A small robot's lifting arm tilts on a cross axle, and this piece joins the axle's left end to the foot beam of the left arm frame. Taking the axle's centreline and the piece's inner face as datum (x forward, y outward, z up), the axle is 5.94 mm round with flats 4 mm apart facing up and down, from y = 0 to 8.9; the foot beam's underside lies at z = 3.8, from y = 8.0 to 15.8 and x = -58 to 6, with stud sockets at y = 11.9 and x = -30, -22 and -14, while a fixed rail below it has stud tops at z = -4.1 over the same width, and a fixed bearing ends at y = -0.2. It swings 6.5 degrees back and 55.5 down, must pass on 0.36 N m at a servo stall without play, works indoors, and is needed once.

The torque enters at the axle and leaves through the foot beam beside it, so the piece is a hub with a thin seat reaching outward. I mill it from ABS, which can be solvent-cemented to the beam, and broach the flatted hole 0.04 mm under the axle's size for a press fit.

The hub is 7.4 mm wide, which keeps it 0.6 mm inboard of the beam, and 11 mm high round the axle. At 0.36 N m the flats press on it with about 16 MPa at their edges, which ABS bears. The hole's countersink is only 6 mm across, so the axle's shoulder at y = 0 sinks just 0.02 mm into it before it stops the hub, and 0.18 mm is left to the bearing. In a countersink of 6.6 mm it would sink 0.19 mm and leave only 0.01 mm.

The seat is only 3.2 mm thick because it tilts towards the rail. At 6.5 degrees back its rear edge, 34 mm behind the axle, still clears the stud tops by 0.8 mm. Three studs place the beam and the cement carries the moment. The neck between hub and seat is 10.5 mm long, and 4.5 mm radii widen it at both ends. Without them the stall would twist it with about 12 MPa.

CAD program (CadQuery, mm):

```python
"""Left shoe. A hub on the lift axle's flats, with a seat that the foot beam is cemented on."""

import math
import cadquery as cq

PITCH = 8
PLATE = 3.2  # one level; a beam is three
PLAY = 0.2  # between neighbours
WIDTH = PITCH - PLAY
TIGHT = 0.04  # of studs, key holes and friction pins
SOCKET = 4.8
STUD_D, STUD_H = SOCKET + TIGHT, 1.7
HOLE_Z = 5.8
LEAD_IN = 0.3
SINK_ANGLE = 120
TYRE_D = 43.2
AXLE_Z = TYRE_D / 2
GROUND_LEVEL = AXLE_Z - HOLE_Z  # height of level 0 above the floor
FOOT_LEVEL = 16
OUTER_Y = 44
LIFT_AXIS = (50, 63.2)  # x, z; under the toes of the feet
LIFT_BORE = 6
LIFT_AXLE_D = 5.94
LIFT_FLATS = 4
SHOE_Y, SHOE_W, SHOE_R, SHOE_BACK, SHOE_BOSS = 32.1, 7.4, 5.5, -18, -6  # inner face; the hub's width, half height, rear end, and rear end of its top
SEAT_X, SEAT_STUDS_X, SHOE_FILLET = (-34, -7.5), (20, 28, 36), 4.5  # the seat's ends from the lift axis; its studs on the grid


def level(plates):
    return GROUND_LEVEL + plates * PLATE


def stud():
    return cq.Workplane("XY").circle(STUD_D / 2).extrude(STUD_H).faces(">Z").edges().chamfer(LEAD_IN)


def sink(d):
    """The tool that countersinks a hole to that diameter, in a face that looks up from z = 0."""
    depth = d / 2 / math.tan(math.radians(SINK_ANGLE / 2))
    return cq.Workplane(obj=cq.Solid.makeCone(0, d / 2, depth, pnt=cq.Vector(0, 0, -depth)))


def flatted_hole(d, flats):
    """Grips a round axle with two flats, which face the sketch's own +y and -y: up and down in the shoe."""
    return cq.Sketch().circle((d - TIGHT) / 2).rect(d, flats - TIGHT, mode="i")


LIFT_SINK_D = LIFT_BORE  # hardly wider than the axle, whose shoulder stops the hub there
SEAT_TOP, SEAT_OUT = level(FOOT_LEVEL) - LIFT_AXIS[1], OUTER_Y + WIDTH / 2 - SHOE_Y
SHOE_STUDS = [(x - LIFT_AXIS[0], OUTER_Y - SHOE_Y) for x in SEAT_STUDS_X]
SHOE_OUTLINE = [(SHOE_BACK, 0), (SHOE_R, 0), (SHOE_R, SHOE_W), (SEAT_X[1], SHOE_W), (SEAT_X[1], SEAT_OUT), (SEAT_X[0], SEAT_OUT), (SEAT_X[0], SHOE_W), (SHOE_BACK, SHOE_W)]

peg, hole, mouth = stud(), flatted_hole(LIFT_AXLE_D, LIFT_FLATS), sink(LIFT_SINK_D)

corner_front, corner_back = [
    cq.selectors.NearestToPointSelector((x, SHOE_W, SEAT_TOP - PLATE / 2)) for x in (SEAT_X[1], SHOE_BACK)
]
shoe = (
    cq.Workplane("XY", origin=(0, 0, SEAT_TOP - PLATE))
    .polyline(SHOE_OUTLINE)
    .close()
    .extrude(PLATE)
    .edges("|Z")
    .edges(corner_front + corner_back)
    .fillet(SHOE_FILLET)
)
hub = cq.Workplane("XY", origin=(SHOE_BACK, 0, -SHOE_R)).box(
    SHOE_R - SHOE_BACK, SHOE_W, SHOE_R + SEAT_TOP, centered=False
)
boss = cq.Workplane("XY", origin=(SHOE_BOSS, 0, 0)).box(SHOE_R - SHOE_BOSS, SHOE_W, SHOE_R, centered=False)
shoe = shoe.union(hub).union(boss)
for x, y in SHOE_STUDS:
    shoe = shoe.union(peg.translate((x, y, SEAT_TOP)))
shoe = shoe.cut(cq.Workplane("XZ").placeSketch(hole).extrude(-SEAT_OUT))
shoe = shoe.cut(mouth.rotate((0, 0, 0), (1, 0, 0), 90))

result = shoe
```
